Please design the brace between a pedestal's column and its foot plate. The column is 500 mm square; the plate is 760 mm square and reaches 130 mm past each column face. Two braces stand on each side, 150 mm left and right of the middle. M20 bolts with 37 mm washers hold the plate down, 85 mm out from the column face, at the middle of each side and near the corners; a socket must still get on them. A robot on top rocks the column with 12,000 N m. With bolts 670 mm apart and two braces a side, each brace takes about 9 kN, up or down, 85 mm from the column. Everything is welded and painted. Up to 8,000 a year.

A flat plate on edge is the stiffest simple brace here. I make it 12 mm thick, 110 mm along the foot plate and 240 mm up the column. The foot stops 20 mm short of the plate's edge, which leaves room for the weld to run round the end.

At the column the load bends it with 9,000 × 85 = 765,000 N mm. The section there is 12 × 230 mm, less the cut inner corner, so the stress is 765,000 / 105,800 = 7 MPa. S235 is ample, and stiffness is what we buy.

Both tips end in a 20 mm square land instead of a point, because a sharp tip would burn away under the arc. Above the lower land the outer edge slopes straight to the upper one. The outline has only straight cuts and no holes, so it nests well on a sheet and comes off the laser ready for deburring.

The inner corner is cut off at 45 degrees, 10 mm each way, because the weld between column and foot plate runs right there: a fillet of about 7 mm on the column's 10 mm wall. A square corner would ride on it and hold the brace some 3.5 mm off both faces. With the corner off, the brace clears the weld by about 2 mm, and its own welds close the small gap that is left, so that no bare steel stays behind the paint.

CAD program (CadQuery, mm):

```python
"""Gusset, drawn lying flat: from the corner between column and foot plate X runs out along the foot plate, Y up the column, and Z through the thickness."""

import cadquery as cq

foot, height, land = 110, 240, 20
thick = 12
snip = 10  # the snip takes off the inner corner, to clear the column's weld

result = (
    cq.Workplane("XY")
    .polyline([(snip, 0), (foot, 0), (foot, land), (land, height), (0, height), (0, snip)])
    .close()
    .extrude(thick)
)
```
